In a rotary pressure joint, a shaft turns inside a still housing on two ball bearings. This part keeps the bearings' outer rings apart.

- The housing's bore is 28.01. The outer rings, 28 in diameter, slide in it.
- Each outer ring's end face reaches from 23 to 28 in diameter; inside that lie the shields.
- The inner rings are held apart by a turning spacer, 16 in diameter and 20 long.
- A screwed head clamps the stack of outer rings with up to 2,000 N. This force must not reach the balls.
- The part slides in by hand and comes out again for service.
- Warm, dry room next to an oil bath; oxygen may leak past.
- Two joints per machine, 80 parts a year.

The balls stay free of the clamping force only if outer and inner rings are held the same distance apart. So the length is 20, the same as the inner spacer, with both faces turned square. Made separately to ±0.1, the two spacers could differ by 0.2, more than the end play of about 0.1 in bearings this small. So each outer spacer is faced to the length of its inner one within 0.02, and the two stay together as a pair.

A bore of 24 keeps the end faces on the outer rings, half a millimetre clear of the shields, and 4 clear of the turning spacer. At 27.8 outside, the part has 0.1 of play all round in the housing: it drops in by hand, yet can't shift far enough to touch a shield.

That leaves a wall of 1.9 and a section of 155 mm², so 2,000 N makes only 13 MPa. Strength therefore doesn't choose the material. I take 304, which doesn't rust beside the bearings, and turn, drill and part it off from bar. Since oil can catch fire in leaking oxygen, the part is deburred, degreased for oxygen and kept clean until it goes in, also after each service.

The part in build123d (millimetres):

```python
"""Outer spacer."""

from build123d import *

UNION_LIP_BORE = 24
SPACER_L = 20  # as long as the inner one, so that the head doesn't load the balls
OUTER_SPACER_D = 27.8


def turned(*outline, mode=Mode.ADD):
    """Revolves a closed outline of (diameter, z) about z; a third number at a corner is its chamfer."""
    with BuildSketch(Plane.XZ) as section:
        Polygon(*[(p[0] / 2, p[1]) for p in outline], align=None)
        for d, z, *edge in outline:
            if edge:
                chamfer(section.vertices().sort_by_distance((d / 2, z, 0))[0], *edge)
    revolve(section.sketch, Axis.Z, mode=mode)


with BuildPart() as spacer:
    turned((UNION_LIP_BORE, 0), (OUTER_SPACER_D, 0), (OUTER_SPACER_D, SPACER_L), (UNION_LIP_BORE, SPACER_L))

result = spacer.part
```
